- Front end of a slide-in drone battery of about 570 g. It completes the hull's curved nose, and two fingers release and pull the pack by it.
- Datum: the pack's centreline at the mouth of its sleeve; distances run forward.
- Sleeve: 93 × 43.2 mm outside, 1 mm wall, bonded on.
- Battery bay: 94.2 × 44.4 mm. Above and below, a catch edge at 7 mm, undercut 18°. Foam behind the pack presses it forward on the catches; it can be pushed 1.4 mm further in.
- The hull's face reaches 63 mm on the centreline and curves back to all sides. Finger hollows lie above and below.
- Gauge board, 54 × 28 mm: front face at 34 mm, screws at x ±22.5.
- Push button 32.4 × 8.4 mm, centred 0.5 mm up. Four light fingers, 5.6 × 2 mm, 9.8 mm up, at x ±4.1 and ±12.3. The button's flange stops at 52 mm, and the bar that joins the fingers at 47 mm.
- The cells press forward on a foam sheet whose front must be held 5 mm behind the mouth.
- Rain must run out. 250 a year.

The piece joins a curved face, two springs, guides and bosses in one shell. At 250 a year, printing it in PA12 avoids a mould with several slides. It is printed on its side, so that the tabs bend along the layers.

Each release is a tab 27.6 mm wide, cut free by 0.8 mm slits and rooted in the curved face. Its barb stands 2.4 mm proud and engages the catch by 1.8 mm. The barb is undercut 18° like the catch, so a pull on the pack draws it in deeper, and only a pinch frees it. Over those 1.8 mm the undercut hooks 0.6 mm round the catch, so to latch or let go the pack must move inward by up to that much; the bay allows 1.4 mm. A lip 2 mm high gives the fingers something to pull.

A tray 1 mm thick under each tab stops it from being bent too far, and lets rain out by the slits. Two holes in the floor drain the rest.

The outer walls are 1.2 to 1.3 mm thick. A 5 mm collar laps inside the sleeve for the bond, and two posts carry the foam that holds the cells.

The model, in build123d:

```python
"""Battery nose. The origin lies on the pack's centreline, 57 mm behind the sleeve's mouth; -y is forward, and z is up."""

import math
from functools import cache
from build123d import *

PILOT_D, BOSS_D = 1.7, 5.5  # for ST2.2 tapping screws in nylon
GLUE = 0.1
SHELL = 1.3
HULL_ROWS = ((-53, 27, 25, 25), (-49.5, 44, 41, 41), (-45, 57, 53, 53), (-40, 68, 63, 63), (-34, 80, 74, 73), (-28, 90, 83, 81), (-21, 97, 93, 87.5),
             (-14, 100, 103, 91), (-7, 101, 114, 92.5), (0, 101.5, 120, 93), (7, 101, 114, 92.5), (14, 100, 103, 92), (22, 98, 91, 91))
NOSE_Y = -HULL_ROWS[9][2]
PACK_W = 93
PACK_H = 43.2
PACK_R = 1.5
PACK_WALL = 1.2
PACK_JOINT_Y = -57
PACK_LAP = 5
SLEEVE_WALL = 1
TAB_W = 27.6
TAB_SLIT = 0.8
TAB_ROOT = (-98, 17)
TAB_END_Y = -60
TAB_UNDERSIDE = [(-96.5, 17.3), (-91, 19.3), (TAB_END_Y, 20.3)]  # a tab is thickest at its knee
TAB_LIP_YS, TAB_LIP_H = (-91.4, -89.6), 2  # what the fingers pull by
BARB_Y = -64
BARB_H = 2.4
BARB_UNDERCUT = 18
TRAY_T = 1  # a tray under each tab stops its swing, and drains rain out by the slits
LAMP_XS, LAMP_W, LAMP_T, LAMP_Z = (-12.3, -4.1, 4.1, 12.3), 5.6, 2, 9.8
BUTTON_W = 32.4
BUTTON_H = 8.4
BUTTON_Z = 0.5
BUTTON_BACK_Y = -109
GAUGE_Y = -91
GAUGE_HOLES = [(-22.5, 0), (22.5, 0)]
CELL_FRONT_Y = -50
BUMPER_FITTED = 2
BUMPER_POST_XS = (29, 35)
CUT = Mode.SUBTRACT
STANDING = (Align.CENTER, Align.CENTER, Align.MIN)
TO_FRONT = Plane.XZ.location


def rod(d, z0, z1, mode=Mode.ADD):
    """A cylinder along z at each of the current locations."""
    with Locations((0, 0, min(z0, z1))):
        Cylinder(d / 2, abs(z1 - z0), align=STANDING, mode=mode)


def bore(d, z0, z1):
    rod(d, z0, z1, CUT)


def block(xs, ys, zs, mode=Mode.ADD):
    """A box between pairs of coordinates; a single number is a size about the centre."""
    spans = [sorted(v) if isinstance(v, tuple) else (-v / 2, v / 2) for v in (xs, ys, zs)]
    with Locations(tuple(a for a, b in spans)):
        Box(*(b - a for a, b in spans), align=Align.MIN, mode=mode)


def outline(points, plane=Plane.XZ, radii=None):
    """A polygon on a plane; radii rounds the corners with those numbers."""
    with BuildSketch(plane) as sketch:
        with BuildLine():
            Polyline(*points, close=True)
        make_face()
        for k, radius in (radii or {}).items():
            fillet(sketch.vertices().sort_by_distance(points[k])[0], radius)
    return sketch.sketch


def oval(z, half_width, ahead, behind):
    plane = Plane.XY.offset(z)
    return Wire([Edge.make_ellipse(half_width, behind, plane, 0, 180), Edge.make_ellipse(half_width, ahead, plane, 180, 360)])


def eased(rows):
    """The rows, with one more half way between each two, on a smooth curve through them."""
    def slope(k, i):
        a, b = rows[max(k - 1, 0)], rows[min(k + 1, len(rows) - 1)]
        return (b[i] - a[i]) / (b[0] - a[0])
    between = [tuple((a[i] + b[i]) / 2 + (b[0] - a[0]) * (slope(k, i) - slope(k + 1, i)) / 8 for i in range(len(a))) for k, (a, b) in enumerate(zip(rows, rows[1:]))]
    return sorted([*rows, *between])


@cache
def lens(rows, wall=0.0, lower=0.0):
    """The smooth body through rows; with a wall, the room inside it, open at its wide end."""
    rows, sections = eased(rows), []
    for k, row in enumerate(rows):
        a, b = rows[max(k - 1, 0)], rows[min(k + 1, len(rows) - 1)]
        slopes = [(b[i] - a[i]) / (b[0] - a[0]) for i in (1, 2, 3)]
        rise = wall * slopes[0] / math.hypot(1, slopes[0])
        sections.append(oval(row[0] + rise - lower, *(size - wall * math.hypot(1, s) + s * rise for size, s in zip(row[1:], slopes))))
    return Solid.make_loft(sections)


def barb_face(z, way):
    """A point at a height on the undercut face where a barb meets its catch; way 1 is the upper one."""
    return BARB_Y - (z - PACK_H / 2) * math.tan(math.radians(BARB_UNDERCUT)), way * z


def pack_section(inset, y):
    with BuildSketch(Plane.XZ.offset(-y)) as section:
        RectangleRounded(PACK_W - 2 * inset, PACK_H - 2 * inset, max(PACK_R - inset, 0.3))
    return section.sketch


top, reach, lap, tray = PACK_H / 2, PACK_JOINT_Y - NOSE_Y + 5, SLEEVE_WALL + GLUE, TAB_W / 2 + TAB_SLIT
with BuildPart() as room:
    extrude(pack_section(PACK_WALL, PACK_JOINT_Y - 2), amount=reach)
    add(lens(HULL_ROWS, SHELL), mode=Mode.INTERSECT)
    block(BUTTON_W + 4, (NOSE_Y, BUTTON_BACK_Y), (BUTTON_Z - BUTTON_H / 2 - 1.6, BUTTON_Z + BUTTON_H / 2 + 1.6), CUT)  # the button's guide
    block(BUTTON_W + 2, (NOSE_Y, -104), (LAMP_Z - 2.4, LAMP_Z + 2.4), CUT)  # the light pipe's guide
    with Locations(TO_FRONT), Locations(*GAUGE_HOLES):
        bore(BOSS_D, -GAUGE_Y, -NOSE_Y)
with BuildPart() as trays:
    for way in (-1, 1):
        block(2 * (tray + TRAY_T), (NOSE_Y, TAB_END_Y + TAB_SLIT + TRAY_T), (way * (TAB_ROOT[1] - TRAY_T), way * (top - 0.5)))
        block(2 * tray, (NOSE_Y, TAB_END_Y + TAB_SLIT), (way * TAB_ROOT[1], way * top), CUT)
    add(lens(HULL_ROWS, SHELL / 2), mode=Mode.INTERSECT)
with BuildPart() as stiffener:  # under the upper tab
    extrude(outline([*TAB_UNDERSIDE, (TAB_END_Y, top - 0.5), (NOSE_Y, top - 0.5), (NOSE_Y, TAB_UNDERSIDE[0][1])], Plane.YZ), amount=TAB_W / 2, both=True)
    add(lens(HULL_ROWS, SHELL / 2), mode=Mode.INTERSECT)
with BuildPart() as nose:
    extrude(pack_section(0, PACK_JOINT_Y), amount=reach)
    add(lens(HULL_ROWS), mode=Mode.INTERSECT)
    extrude(pack_section(lap, PACK_JOINT_Y), amount=-PACK_LAP)
    add(room.part, mode=CUT)
    extrude(pack_section(lap + 1, PACK_JOINT_Y + PACK_LAP), amount=PACK_LAP + 3, mode=CUT)
    add(trays.part)
    for way in (-1, 1):  # the pinch tabs with their barbs and lips
        zs = (way * TAB_ROOT[1], way * top)
        add(mirror(stiffener.part, Plane.XY, mode=Mode.PRIVATE) if way < 0 else stiffener.part)
        for x in (-TAB_W / 2 - TAB_SLIT, TAB_W / 2):
            block((x, x + TAB_SLIT), (NOSE_Y, TAB_END_Y + TAB_SLIT), zs, CUT)
        block(TAB_W, (TAB_END_Y, TAB_END_Y + TAB_SLIT), zs, CUT)
        extrude(outline([barb_face(top, way), barb_face(top + BARB_H, way), (BARB_Y + 0.3, way * (top + BARB_H)), (TAB_END_Y, way * top)], Plane.YZ), amount=TAB_W / 2, both=True)
        front, back = TAB_LIP_YS
        lip = [(front - 0.6, way * (top - 0.6)), (front + 0.4, way * (top + TAB_LIP_H)), (back, way * (top + TAB_LIP_H)), (back, way * (top - 0.6))]
        extrude(outline(lip, Plane.YZ, {1: 0.6, 2: 0.4}), amount=TAB_W / 2, both=True)
        block(tuple(way * x for x in BUMPER_POST_XS), (PACK_JOINT_Y + 2, CELL_FRONT_Y - BUMPER_FITTED), PACK_H - 2 * lap - 1)  # a post for the cells to bear on
    with Locations((-BUMPER_POST_XS[0], PACK_JOINT_Y - 4), (BUMPER_POST_XS[0], PACK_JOINT_Y - 4)):  # drains
        bore(2, -top, PACK_WALL - top)
    with BuildSketch(Plane.XZ.offset(-BUTTON_BACK_Y)):
        with Locations((0, BUTTON_Z)):
            RectangleRounded(BUTTON_W + 0.5, BUTTON_H + 0.5, 1.2)
    extrude(amount=15, mode=CUT)
    with Locations(*[(x, 0, LAMP_Z) for x in LAMP_XS]):
        block(LAMP_W + 2 * GLUE, (NOSE_Y, -100), LAMP_T + 2 * GLUE, CUT)
    with Locations(TO_FRONT), Locations(*GAUGE_HOLES):
        bore(PILOT_D, -GAUGE_Y, 7 - GAUGE_Y)

result = nose.part
```
